A robot's cast upper arm has a window over each joint in one side, where fitters reach the joint screws and the motor leads, and needs a lid that looks part of the arm. The milled rim follows an 80 mm radius round the origin and a 64 mm radius round a point 430 mm along, joined by hollow flanks of 1,300 mm radius. Between the windows, from 75 to 360 mm along, a wall lies flush with the rim. M4 threads lie at (-63.2, ±36.5), (25.0, ±68.6), (410.5, ±53.6) and (479.4, ±28.5). It carries no load but a hand's push, and keeps out splashes in damp air. We build 60 arms a year.

A lid 574 mm long in a double-curved shape would need a large mould, which 60 a year don't repay. I have it printed in PA12 powder and painted to match the arm.

It follows the rim's outline and domes up by 16 mm, so a 2.5 mm wall is stiff without much bulk. Two cross ribs and one between them hold up the long middle. They stop 4 mm short of the rim's plane, so they can't rock on the casting.

Each screw head sits 4 mm above the rim in an 8 mm well, inside a 12.5 mm boss.

A print this long may come out 1 mm long or short. The four screws at the large end have round 4.5 mm holes and fix its place. The four at the far end have slots of 4.5 x 6 mm along the arm.

I have the lid bedded in sealant. Dry on the rim, it would let splashes in: there are some 385 mm between screws along each flank, and water could run down the screws' wells too. So a 3 mm bead of neutral silicone, which doesn't attack aluminium, goes all round the rim's outer edge, where the lid's 2.5 mm wall lands, and round each thread before the lid is screwed on. What squeezes out is wiped off, and the bead gets a day to cure before the arm is splashed. To take the lid off, a fitter cuts the joint with a thin blade; the old sealant is then scraped off and a new bead laid.

The part in CadQuery (millimetres):

```python
"""Upper arm cover.

x runs along the arm and z across it, from the centre of the 80 mm radius.
The rim's plane is y = -128, and the cover domes toward -y.
It is bedded in neutral silicone, all round the rim's outer edge and round each thread.
"""

from math import cos, radians, sin, sqrt
import cadquery as cq

BOTH = (-1, 1)
CLEAR = {2.5: 2.9, 3: 3.4, 4: 4.5, 5: 5.5, 6: 6.6, 8: 9, 10: 11, 12: 13.5}


def across(y):
    """The plane at y, with x and z as its axes; it extrudes toward -y."""
    return cq.Workplane("XZ", origin=(0, y, 0))


UPPER_ARM = 430
COVER_WALL = 2.5
COVER_IN, COVER_SEAT, COVER_BORE, COVER_BOSS = 7, 4, 8, 12.5
COVER_SLOT = 1.5  # a long print's length strays by 1, so its far screws stand in slots


def oblong(a, b, inset, y, waist):
    """Two circles (u, 0, radius), joined by hollow arcs of radius `waist`."""
    ra, rb = a[2] - inset, b[2] - inset
    da, db = a[2] + waist, b[2] + waist
    span = b[0] - a[0]
    u = (da * da - db * db + span * span) / (2 * span)
    v = sqrt(da * da - u * u)
    u0, v0 = a[0] + u * ra / da, v * ra / da
    u1, v1 = b[0] + (u - span) * rb / db, v * rb / db
    middle = v - waist - inset
    return (
        across(y)
        .moveTo(u0, -v0)
        .threePointArc((a[0] + u, -middle), (u1, -v1))
        .threePointArc((b[0] + rb, 0), (u1, v1))
        .threePointArc((a[0] + u, middle), (u0, v0))
        .threePointArc((a[0] - ra, 0), (u0, -v0))
        .close()
        .val()
    )


def rim_point(circle, angle, inset):
    return (circle[0] + (circle[2] - inset) * cos(radians(angle)), circle[1] + (circle[2] - inset) * sin(radians(angle)))


DOME = ((0, 0), (0.4, 0.05), (0.7, 0.22), (0.9, 0.55), (1, 1))  # shares of a cover's height and of its shoulder

ARM_ROOT = (0, 0, 80)
ARM_TIP = (UPPER_ARM, 0, 64)
ARM_WAIST = 1300
ARM_RIM = -128
ARM_HIGH = 16
ARM_SHOULDER = 20
ARM_RIBS = (135, 300)  # of the cover
ARM_SCREWS = [rim_point(c, s * a, COVER_IN) for c, a in ((ARM_ROOT, 150), (ARM_ROOT, 70), (ARM_TIP, 110), (ARM_TIP, 30)) for s in BOTH]


def dome(inset, high):
    """A solid dome on the rim's plane."""
    sections = [oblong(ARM_ROOT, ARM_TIP, inset + ARM_SHOULDER * k, ARM_RIM - high * h, ARM_WAIST) for h, k in DOME]
    return cq.Workplane(obj=cq.Solid.makeLoft(sections))


def at_screws(d, start, depth):
    """Round pins at the root's screws and oblong ones at the tip's."""
    pins = across(start).pushPoints(ARM_SCREWS[:4]).circle(d / 2).extrude(depth)
    slots = across(start).pushPoints(ARM_SCREWS[4:]).slot2D(COVER_SLOT + d, d).extrude(depth)
    return pins.union(slots)


cross_ribs = (
    across(ARM_RIM - 4)
    .pushPoints([(x, 0) for x in ARM_RIBS])
    .rect(COVER_WALL, 2 * ARM_ROOT[2])
    .extrude(ARM_HIGH - 4)
)
long_rib = (
    across(ARM_RIM - 4)
    .center(sum(ARM_RIBS) / 2, 0)
    .rect(ARM_RIBS[1] - ARM_RIBS[0], COVER_WALL)
    .extrude(ARM_HIGH - 4)
)

room = (
    dome(COVER_WALL, ARM_HIGH - COVER_WALL)
    .cut(at_screws(COVER_BOSS, ARM_RIM, ARM_HIGH))
    .cut(cross_ribs)
    .cut(long_rib)
)

result = (
    dome(0, ARM_HIGH)
    .cut(room)
    .cut(at_screws(CLEAR[4], ARM_RIM, COVER_SEAT))
    .cut(at_screws(COVER_BORE, ARM_RIM - COVER_SEAT, ARM_HIGH))
)
```
